After winding, the open mouth of each stator slot in a servo motor has to be closed, so that no wire can reach the steel tooth tips or the rotor.
- Mouth: 1.8 mm wide. Directly behind it the slot is 3.7 mm wide, at 20.6 mm from the axis, and widens outward at 10° a side.
- A 0.2 mm film liner already covers the flanks from 20.85 mm radius outward and is 45.6 mm long; the stack is 40 mm long.
- The coil fills the slot below. The part is pushed in from one end, past the wires.
- 1960 V test between coil and steel.
- 120 °C running, 140 °C for short spells; soaked in resin afterwards.
- Yearly need: 27,000.

A flat strip would close the mouth but leave a bare path at each edge, straight from wire to tooth tip. I fold the strip into a U instead: the web lies on the tooth tips and the legs run down inside the liner.

The legs end at 24.05 mm radius, so they lap the liner by 3.2 mm and a spark has to creep that far between two films. The web is 3.3 mm wide over a 1.8 mm mouth, bearing on about 0.75 mm of tip at each side, less its bends. At 45.6 mm it is as long as the liner and protects the slot's ends equally.

The material is 0.2 mm PET film, cut on a steel-rule die and creased hot with a 0.3 mm inside radius. It is stiff enough as a U to be pushed in endwise and takes little room from the coil. The short spells at 140 °C exceed PET film's usual 130 °C rating and need testing.

The model, in FreeCAD:

```python
"""Slot wedge. A U of film on the tooth tips; its legs lie inside the liner's and lap them by 3.2 mm."""

import math
import FreeCAD as App
import Part
from FreeCAD import Vector

SHEET_T = 0.5
SHEETS = 80
STACK_L = SHEETS * SHEET_T
SLOTS = 18
SLOT_ANGLE = 360 / SLOTS
TOOTH_W = 3.5
SLOT_TOP_R = 20.6
SLOT_BOTTOM_R = 27
FILM_T, FILM_OVERHANG, LINER_TOP_R, WEDGE_LAP, WEDGE_BEND_R = 0.2, 2.8, 20.85, 3.2, 0.3
COIL_IN_R = SLOT_TOP_R + FILM_T


def slot_half_width(r, inset=0):
    """Half the width of a slot between two parallel-sided teeth."""
    half = math.radians(SLOT_ANGLE / 2)
    return r * math.tan(half) - (TOOTH_W / 2 + inset) / math.cos(half)


def slot_shape(top, bottom, inset, top_corner, length):
    """A slot along X from the radius top to the radius bottom, less an inset at its flanks."""
    top_w = slot_half_width(top, inset)
    bottom_w = slot_half_width(bottom, inset)
    z = -length / 2
    profile = Part.makePolygon([Vector(top, -top_w, z), Vector(bottom, -bottom_w, z),
                                Vector(bottom, bottom_w, z), Vector(top, top_w, z),
                                Vector(top, -top_w, z)])
    slot = Part.Face(profile).extrude(Vector(0, 0, length))
    corners = [e for e in slot.Edges
               if abs(e.CenterOfMass.x - top) < 1e-4 and abs(e.CenterOfMass.z) < 1e-4]
    return slot.makeFillet(top_corner, corners)


LINER_L = STACK_L + 2 * FILM_OVERHANG
WEDGE_TIP_R = LINER_TOP_R + WEDGE_LAP

wedge = slot_shape(SLOT_TOP_R, WEDGE_TIP_R, FILM_T, WEDGE_BEND_R + FILM_T, LINER_L)
wedge = wedge.cut(slot_shape(COIL_IN_R, SLOT_BOTTOM_R, 2 * FILM_T, WEDGE_BEND_R, LINER_L))

result = wedge
Part.show(result)
```
